On the elbow of a dispensing arm, M8 button-head screws clamp 8 mm aluminium side plates to the parts between them. Something has to go under each head.
- Screw head: 14 mm across; screw length 20 mm, with at least 7 mm wanted in the thread beyond the plate.
- At two places the plate has a round 9 mm hole. At the other two it has an upright slot, 9 mm wide and 20.4 mm long, because the part behind is shifted for adjustment and clamped again.
- Clamping force: up to 10 kN. The plate yields at about 240 MPa.
- It is in plain view, brushed by sleeves and wiped with alcohol.
- Four to an arm, 600 a year.

The slot decides the size. A 14 mm head over a 9 mm slot rests on only 37 mm², and 10 kN would press it in at 268 MPa, above the plate's yield. A disc of 25 mm rests on at least 270 mm², which would bring that down to 37 MPa if it pressed evenly. At 4 mm thick it spreads the head's force to only about 20 mm across; that leaves 140 mm² beside the slot and 71 MPa, still far below the yield. The round holes are easier, so the same disc serves all four places.

At 4 mm thick, with 8 mm of plate, the 20 mm screw still has 8 mm in the thread. The hole is 8.4 mm, close on the screw, so the disc sits centred.

I turn it from stainless 303 bar, which bears alcohol and rubbing without a coating that the screw head would scrape off. The outer edge has a 0.8 mm chamfer for the sleeves; the face on the plate stays full width. Tumbling takes off the burrs.

The part in FreeCAD (millimetres):

```python
"""Wide cap."""

import FreeCAD as App
import Part
from FreeCAD import Vector

EDGE = 0.8  # chamfer round the disc's outer edge
WIDE_CAP_D = 25
CAP_T = 4

disc = Part.makeCylinder(WIDE_CAP_D / 2, CAP_T)
top_edge = [e for e in disc.Edges if e.BoundBox.ZMin > CAP_T / 2]
disc = disc.makeChamfer(EDGE, top_edge)

bore = Part.makeCylinder(8.4 / 2, CAP_T + 2, Vector(0, 0, -1))

result = disc.cut(bore)
Part.show(result)
```
